The rear suspension arm is built from two steel side plates, each 4 mm thick, with 40 mm between them. I need the piece that closes the arm below and behind.

Measure x to the rear from the arm's pivot and z up. The plates' lower edge runs from (80, -20) through (430, -105) to (775, -96). Their rear edge goes up from there to z = 4. A solid block fills the gap ahead of x = 80. A 40 × 3 mm cover already closes the top; at the rear its underside is at z = -1.5.

The hardest bump bends the arm with 5.3 kN·m at x = 560, where the plates are 110 mm deep and their lower edges are in tension. Mud must not pack inside. Two per vehicle, so 200 a year.

At x = 560 the two side plates alone have a section modulus of about 16,300 mm³, so 5.3 kN·m would put 325 MPa in them, close to the yield of S355. With 40 × 3 mm strips above and below, it rises to about 27,500 mm³ and the stress falls to 193 MPa. So this piece works as a flange as well as a cover.

It is one strip of 3 mm S355, cut 40 mm wide and folded twice: about 15° at the belly and nearly square at the heel. One piece closes the bottom and the end without a weld across the heel. The inside radii are 4.5 mm.

The strip lies about 3.5 mm inside the plates' edges, which leaves a ledge for a fillet weld along each side. It starts 1 mm behind the solid block and stops 1.5 mm below the top cover, so it drops in without trimming. Left open, these two slits would let muddy water in, and its silt would settle at the belly, which is the lowest point and has no drain. So both are closed with a weld bead across the full 40 mm, one to the block and one to the cover, before the arm is painted. The welds along the sides run unbroken for the same reason. The top cover's designer is asked for unbroken welds too, along its sides and across the 40 mm of its front end, where a gap of 0.1 mm to the block would let water seep in.

The model, in CadQuery:

```python
"""Trailing bottom."""

import cadquery as cq

BEND_R = 1.5  # inside radius of a fold, in thicknesses
BOX = (40, 40, 3)
HALF = BOX[0] / 2
SHEET_T = 3
EYE_GAP = 40
TRAIL_T = 4
NOSE_START = 45
TRAIL_NOSE = 35
TRAIL_L = 775
TRAIL_TOP, TRAIL_BELLY, TRAIL_HEEL = 4, (430, -105), -96


def folded(corners, t, half_width):
    """A strip of one width, centred on y, whose middle line runs through corners (x, z) and folds upwards."""
    corners = [cq.Vector(*c) for c in corners]
    ways = [(b - a).normalized() for a, b in zip(corners, corners[1:])]
    normals = [cq.Vector(-w.y, w.x) for w in ways]
    pairs = zip([normals[0], *normals], [*normals, normals[-1]])
    mitres = [(m + n) * (t / 2 / (1 + m.dot(n))) for m, n in pairs]
    upper = [(c + d).toTuple()[:2] for c, d in zip(corners, mitres)]
    lower = [(c - d).toTuple()[:2] for c, d in zip(corners, mitres)]

    body = cq.Workplane("XZ").polyline(upper + lower[::-1]).close().extrude(half_width, both=True)
    for side, r in ((upper, BEND_R * t), (lower, (BEND_R + 1) * t)):
        for x, z in side[1:-1]:
            body = body.edges(cq.selectors.NearestToPointSelector((x, 0, z))).fillet(r)
    return body


k = TRAIL_T + 1
# its ends stand 1 off the block and 1.5 off the top cover, and are welded shut to them
strip = folded(
    [
        (NOSE_START + TRAIL_NOSE + 1, k - HALF),
        (TRAIL_BELLY[0], TRAIL_BELLY[1] + k),
        (TRAIL_L - k, TRAIL_HEEL + k),
        (TRAIL_L - k, TRAIL_TOP - k - 2),
    ],
    SHEET_T,
    EYE_GAP / 2,
)

result = strip
```
